- The pressure tube of a single-acting lift cylinder.
- Datum: the shoulder of the cylinder's base, on which the tube stands and to which it is joined oil-tight.
- The piston is 50 high, with a lip seal for a 60 mm bore. It rests at 5 and travels 800 up.
- A gland is held by a collar round the tube's upper end. Its nose starts at 855, ends the stroke there, and must be guided by the tube for about 30 mm.
- The oil port is in the base and the leak port in the collar.
- Pressure: 120 bar working, 150 at relief. At the end of the stroke the piston pulls the tube lengthwise with 42 kN.
- The seal goes in from the top and must not be cut.
- 300 a year, indoors.

A lip seal needs a smooth, round bore more than anything else, so the barrel starts as cylinder tube that is sold honed to H8, 70 outside and 60 inside, in weldable S355. It is sawn to 885 mm, which leaves 30 mm of bore round the gland's nose.

The 5 mm wall is ample. At 150 bar the inner surface sees 15 x (35² + 30²) / (35² - 30²) = 98 MPa. The pull at the end of the stroke adds 42,400 / 1,021 = 42 MPa lengthwise.

With both ports in the neighbours, no hole breaks the bore for the seal to catch on. The only shaping is a ground lead-in at the mouth, 0.48 mm a side over 1.8 mm, or 15°. That is shallow for a lip seal, so the piston is fitted through a sleeve.

The model, in FreeCAD:

```python
"""Barrel. Its mouth leads the piston's seal in; no hole breaks the bore."""

import FreeCAD as App
import Part
from FreeCAD import Vector

BARREL_D = 70
BORE = 60
BARREL_Z = 165
BARREL_TOP = 1050
SEAL_LEAD_IN = (0.48, 1.8)  # 15 degrees; the piston goes in through a fitting sleeve


def turned(*profile):
    """Revolves corners (diameter, z) about z."""
    points = [Vector(d / 2, 0, z) for d, z in profile]
    face = Part.Face(Part.makePolygon(points + points[:1]))
    return face.revolve(Vector(0, 0, 0), Vector(0, 0, 1), 360)


length, (side, lead) = BARREL_TOP - BARREL_Z, SEAL_LEAD_IN
barrel = turned((BORE, 0), (BARREL_D, 0), (BARREL_D, length), (BORE + 2 * side, length), (BORE, length - lead))

result = barrel
Part.show(result)
```
